Design the fixed 360° scale of a bevel protractor that reads to 5 minutes of arc, with a total error of 5 minutes for the whole tool. It lies in a round register in the body, 67.5 JS5 across and 0.6 mm deep, true to the pivot, whose flat floor runs inward to 56 mm diameter; inside it turns a vernier 55 mm across, with its face 0.5 mm above that floor and 12 divisions over 23° on each side of zero, while the blade sweeps past 0.85 mm above the floor. The scale carries no load but wiping, must stay legible with oil and coolant about, has its zero set square to the stock at assembly, and is needed 3,000 times a year.

Five minutes at the 27.65 mm reading radius is only 0.040 mm, so lines 0.1 mm wide would run together. The ring carries 360 one-degree lines instead, 0.48 mm apart, and leaves the minutes to the vernier. Lines are 1.4 mm long, with 2 mm at each five degrees and 2.8 mm at each ten; figures are not drawn.

The 0.5 mm thickness brings both scales level, which avoids parallax, and sinks the face 0.1 mm below the body's rim. The 55.3 mm bore leaves a 0.15 mm gap to the vernier.

Centring matters most. The rim is ground to at least 67.48 mm, so play of at most 0.027 mm allows a 0.013 mm offset, or 1.6 minutes either way. The lines are divided about that same rim.

The blank is laser-cut from 304 sheet, engraved 0.09 mm deep and matt chromed, with dark lines. It is bonded in, as 0.5 mm has no depth for screw heads.

CAD program (build123d, mm):

```python
"""Dial ring."""

from build123d import *

DIAL_D, DIAL_BORE = 67.5, 55.3
DIAL_T = 0.5
DIAL_PLAY = 0.02    # ground rim in a ground register, which centres the dial on the pivot
TICK_W, TICK_DEPTH, TICK_LENGTHS = 0.1, 0.09, (1.4, 2, 2.8)
DIAL_TICKS = [(n, TICK_LENGTHS[(n % 5 == 0) + (n % 10 == 0)]) for n in range(360)]
UP = (Align.CENTER, Align.CENTER, Align.MIN)


def ticks(marks, edge_d, z):
    """Engraved vees across a scale's reading edge."""
    vee = Face(Wire.make_polygon([(0, 0, -TICK_DEPTH), (0, TICK_W, TICK_DEPTH), (0, -TICK_W, TICK_DEPTH)]))
    return [Rot(0, 0, angle) * Pos(edge_d / 2 - length, 0, z) * Solid.extrude(vee, (2 * length, 0, 0))
            for angle, length in marks]


def ring(outside, bore, height):
    with BuildPart() as piece:
        Cylinder(outside / 2, height, align=UP)
        Hole(bore / 2)
    return piece.part


with BuildPart() as dial:
    add(ring(DIAL_D - DIAL_PLAY, DIAL_BORE, DIAL_T))
    add(ticks(DIAL_TICKS, DIAL_BORE, DIAL_T), mode=Mode.SUBTRACT, clean=False)

result = dial.part
```
